The 15 kg battery of a mobile robot stands at its rear and needs a seat. It must come out to the rear with its front end still down, because a turntable covers it from above.

- Pack: 244 mm across the robot, 206 mm along it, on two skids 4 mm high. The skids are 20 mm wide and 166 mm long, with their middles 60 mm left and right of centre.
- Frame: four bosses with M5 threads, 160 mm across by 80 mm along, under the middle of the pack. Behind the pack the frame rises to 25 mm above them, and the bumper plate at its end to 33 mm.
- At the front the pack must be stopped without rattling. A 6 mm foam strip, 15 mm high, is to be squeezed to 4 mm there.
- Side and rear restraint come from other parts.
- A quick stop pushes the pack forward with 20 N.
- Quantity: 1,500 a year.

One bend is enough. The tray is a flat floor of 2.66 mm DC01 sheet with a lip at the front, laser-cut, countersunk, bent and zinc plated. The rear stays open, so the pack can be tipped up and drawn out over the floor and its flush screws.

The floor is 190 mm wide, more than the skids and the screws need, and runs back under the pack's full 206 mm. The lip's inner face stands 4 mm in front of the pack, which squeezes the foam by a third. It rises 26 mm from the underside, enough to back the 15 mm strip. The 20 N of a quick stop hardly load it.

The four 5.5 mm holes lie 80 mm either side of centre, outside the skids, which end at 70. Low button heads, 2.75 mm high, would fit in the 4 mm under the pack only while it stands level. Tipped by the 10.5 degrees that lift its skids over the bumper plate, it stands on their front ends, and its lower front edge, 20 mm further forward, dips to 0.3 mm above the floor and would catch on the front heads. So the four holes are countersunk at 90 degrees to a diameter of 10.4 mm, for M5 countersunk screws to ISO 7046-1, whose heads then lie flush. That takes 2.45 mm of the 2.66 mm sheet, and the edge slides over both pairs. The heads, 2.7 mm high, end at the sheet's underside, so the frame's designer is asked to countersink the four M5 threads at 90 degrees to 8 mm, which makes room for the run-out of the screws' threads.

The model, in CadQuery:

```python
"""Battery tray. x runs forward along the robot from the pack's middle, and z up from the ground. Open to the rear. With shell, rear panel, strap and charge bracket off, the pack is tipped up by its rear handle and drawn out from under the lowered turntable."""

import cadquery as cq

SHEET = 2.66
BATTERY = (244, 206, 142)
BATTERY_SEAT = 35
BATTERY_SCREWS = (160, 80)
BATTERY_SINK = 10.4  # the heads lie flush, so that the tipped pack slides over them
BATTERY_GAP = 4
CLEAR = {3: 3.4, 4: 4.5, 5: 5.5, 6: 6.6, 8: 9, 10: 11, 12: 12.5}

BATTERY_LIP = (BATTERY[1] + 2 * BATTERY_GAP + SHEET) / 2

rear = -BATTERY[1] / 2
inside = BATTERY_LIP - SHEET / 2
outside = BATTERY_LIP + SHEET / 2
floor = BATTERY_SEAT + SHEET
top = BATTERY_SEAT + 26

# Sheet bent to an inside radius of one thickness
strip = (
    cq.Workplane("XZ", origin=(0, 95, 0))
    .polyline([(rear, BATTERY_SEAT), (outside, BATTERY_SEAT), (outside, top), (inside, top), (inside, floor), (rear, floor)])
    .close()
    .extrude(190)
    .edges("|Y").edges(">X and <Z").fillet(2 * SHEET)
    .edges(cq.selectors.NearestToPointSelector((inside, 0, floor))).fillet(SHEET)
)

tray = (
    strip.copyWorkplane(cq.Workplane("XY", origin=(0, 0, floor)))
    .rarray(BATTERY_SCREWS[1], BATTERY_SCREWS[0], 2, 2)
    .cskHole(CLEAR[5], BATTERY_SINK, 90, depth=10)
)

result = tray
```
